- The fixed lid from which a small control box and its circuit board hang, on the side of a stainless frame tube.
- Datum: the plate's rear corner at the tube; x runs along the tube, y away from it.
- The box is 87.5 mm long and runs from y = 1 to 58 mm. It is open at the top.
- M3 screws enter the box at (6, 7) and (81.5, 7).
- Clinched M3 standoffs for 4.2 mm holes: four for the board at x = 16 and 70, y = 9 and 49, and one for the box at (7, 41).
- The edge along the tube joins it permanently.
- Load: 0.5 kg, and a 50 N tug on a cord 25 mm from the tube.
- 400 a year, indoors.

A flat plate is enough, laser-cut with all its holes and tumbled. It is welded to a stainless tube, so it is 304 as well.

I make it 3 mm thick. The tug bends it along the weld with 50 x 25 = 1,250 N mm, over 87.5 x 3² / 6 = 131 mm³, so the stress is only 10 MPa.

The outline follows the box, 87.5 x 58 mm, with its two outer corners rounded. The corners at the tube stay square, so the weld can use the whole edge. It goes on the upper side only: underneath, the box's rim starts 1 mm from that edge. The two box screws pass through 3.4 mm holes; the five standoffs get 4.2 mm. They must be the hardened stainless kind made for stainless sheet, as ordinary ones do not bite in 304. The board hangs from the plate, so the box can come off downward and leave the electronics in place.

The model, in FreeCAD:

```python
"""Box plate. The brief's datum lies at x = -147, y = -145 here, and its y runs toward -y. The box hangs under the face at z = -4.5."""

import FreeCAD as App
import Part
from FreeCAD import Vector

TUBE_Y = 136
TUBE_D = 18
BOX_REAR = -147
BOX_FRONT = -59.5
BOX_OUT = -203
BOX_TOP = -4.5
PLATE_T = 3
BOX_SCREWS = [(x, -152) for x in (-141, -65.5)]
BOX_POSTS = [(-140, -186)]
BOARD_AT = (-104, -174)
BOARD_HOLES = [(x, y) for x in (-27, 27) for y in (-20, 20)]

PLATE_EDGE = -TUBE_Y - TUBE_D / 2
BOARD_POSTS = [(BOARD_AT[0] + x, BOARD_AT[1] + y) for x, y in BOARD_HOLES]


def box_plate():
    """Lid of the control box."""
    plate = Part.makeBox(BOX_FRONT - BOX_REAR, PLATE_EDGE - BOX_OUT, PLATE_T, Vector(BOX_REAR, BOX_OUT, BOX_TOP))
    for x, y, radius in [(BOX_REAR, BOX_OUT, 3), (BOX_FRONT, BOX_OUT, 2)]:
        middle = Vector(x, y, BOX_TOP + PLATE_T / 2)
        corner = [e for e in plate.Edges if e.CenterOfMass.distanceToPoint(middle) < 1e-3]
        plate = plate.makeFillet(radius, corner)
    holes = [Part.makeCylinder(3.4 / 2, PLATE_T + 2, Vector(x, y, BOX_TOP - 1)) for x, y in BOX_SCREWS]
    holes += [Part.makeCylinder(4.2 / 2, PLATE_T + 2, Vector(x, y, BOX_TOP - 1)) for x, y in BOARD_POSTS + BOX_POSTS]
    return plate.cut(holes)


result = box_plate()
Part.show(result)
```
